Behind the auger of a sludge crawler lies a small open chamber from which the pump draws. We need its two side walls, 120 a year. From the auger's axis:

- the auger's trough, outside radius 122 mm, borders the chamber's front and is open into it between the walls;
- the pump's deck lies flat on top, its underside 122 mm up;
- a 4 mm floor sheet, 172 mm wide, fits between the walls. It starts at the trough, 101 mm back and 72 mm down, climbs to 285 mm back and 55 mm up, and then turns straight up to the deck.

The crawler's tracks run close by on both sides: their inner edges are 101 mm from the centre line, and they wander a little. The chamber is open to the water, so depth doesn't load it; gritty sludge flows along it all day.

With the floor sheet 172 mm wide, the walls' inner faces are 86 mm from the centre line, and the tracks begin at 101 mm. That leaves 15 mm for wall and clearance. A 4 mm plate uses little of it and keeps 11 mm free for a wandering track. It needs no more strength, because water stands on both sides.

The front edge is cut to the trough's 122 mm radius, so it fits without trimming, and the top is straight for the deck. The lower and rear edges roughly follow the floor sheet but stand out past it, by 4 mm at the back, which gives the fillet weld a ledge. Underneath, that ledge is only 0.9 mm at the trough; it reaches 4 mm some 90 mm further on, and nearly 9 mm at the bend. Along those first 90 mm a fillet has no room outside, so it is laid inside the chamber, before the deck goes on.

It is laser-cut from flat S235 with no holes or bends. Left and right are the same blank, turned over. Paint goes on when the head is welded.

The part in OpenSCAD (millimetres):

```openscad
// Chamber side.

$fn = 360;

SHELL_R = 122;
THROAT_WRAP = 125;
CHAMBER_T = 4;
CHAMBER_BACK = [285, 55];

function polar(radius, degrees) = radius * [cos(degrees), sin(degrees)];

linear_extrude(CHAMBER_T, center = true)
    difference() {
        polygon([
            [35, SHELL_R],
            [35, -40],
            polar(SHELL_R - 1, 90 - THROAT_WRAP - 9),
            CHAMBER_BACK + [6, -9],
            [CHAMBER_BACK[0] + 6, SHELL_R]
        ]);
        circle(SHELL_R);
    }
```
